The end wall of a sealed switchgear tank is a 6 mm plate of 304 stainless, 644 mm deep and 1,034 mm high inside, which dry air at 0.4 bar over the room loads for life; this part stiffens it from inside, because a frame sheet lies against its outside. Measured from the tank's inner front and floor, an opening for busbar sockets begins 692 mm up, a stiffener on the rear wall leaves 608 mm of free depth, and an earthed copper bar passes 24.5 mm from the plate. An insulating sheet 2 mm thick, 560 mm deep and 620 mm high is bonded flat on the part, its middle 307 mm back and 367 mm up, and must clear that bar too; 900 parts are needed a year.

Bare, the end wall would see about 0.04 x 644² / (2 x 6²) = 230 MPa across its depth, more than 304 stainless takes without yielding. A rib along that short way is the remedy.

It is a channel of 3 mm 304 sheet, 300 mm wide, laser cut and folded, and it welds to the plate without a change of metal. Its web and the plate lie 21.5 mm apart, middle to middle. Together they have 1,800 x 900 / 2,700 x 21.5² = 277,000 mm⁴, against 5,400 for the same strip of bare plate.

Its web seats the insulating sheet flat and, 20 mm from the plate, leaves 2.5 mm to the earthed bar.

The length of 590 mm ends 6 mm short of the rear stiffener. The rib stays below the socket opening. Above the rib, 467 mm of plate stay free and see 0.04 x 467² / 72 = 121 MPa, apart from that opening.

The model, in build123d:

```python
"""End rib: a channel along x, the tank's depth, with y the height; its toes stand on the end wall in z = 0.
Its middle, x = y = 0, lies 307 mm back from the tank's inner front and 417 mm up from its floor."""

import math
from build123d import *

TANK_T = 3
END_RIB_D = 20


def side(x):
    return Plane.YZ.offset(x)


def band(points, t, radius, aside=0):
    """A face of width t along a line whose corners have that radius, or aside from it."""
    line, faces = [Vector(*p) for p in points], []
    ways = [(b - a).normalized() for a, b in zip(line, line[1:])]
    lefts = [Vector(-w.Y, w.X) for w in ways]
    for shift in (aside + t / 2, aside - t / 2):
        start = here = line[0] + lefts[0] * shift
        edges = []
        for k, corner in enumerate(line[1:-1]):
            hand = math.copysign(1, ways[k].cross(ways[k + 1]).Z)
            setback = radius * math.tan(math.radians(ways[k].get_angle(ways[k + 1])) / 2)
            centre = corner - ways[k] * setback + lefts[k] * (hand * radius)
            arc = [centre + n.normalized() * (shift - hand * radius) for n in (lefts[k], lefts[k] + lefts[k + 1], lefts[k + 1])]
            edges += [Edge.make_line(here, arc[0]), Edge.make_three_point_arc(*arc)]
            here = arc[2]
        end = line[-1] + lefts[-1] * shift
        faces.append((start, end, edges + [Edge.make_line(here, end)]))
    (a0, a1, left), (b0, b1, right) = faces
    return Face(Wire([*left, Edge.make_line(a1, b1), *right, Edge.make_line(b0, a0)]))


def folded(points, t, r=None):
    """The section of a sheet of thickness t, bent along this centre line at the inside radius r."""
    add(band(points, t, (r or t) + t / 2))


length = 590
w = 300
depth = END_RIB_D
t = TANK_T

half, top = (w - t) / 2, depth - t / 2
with BuildPart() as rib:
    with BuildSketch(side(0)):
        folded([(-half, 0), (-half, top), (half, top), (half, 0)], t)
    extrude(amount=length / 2, both=True)

result = rib.part
```
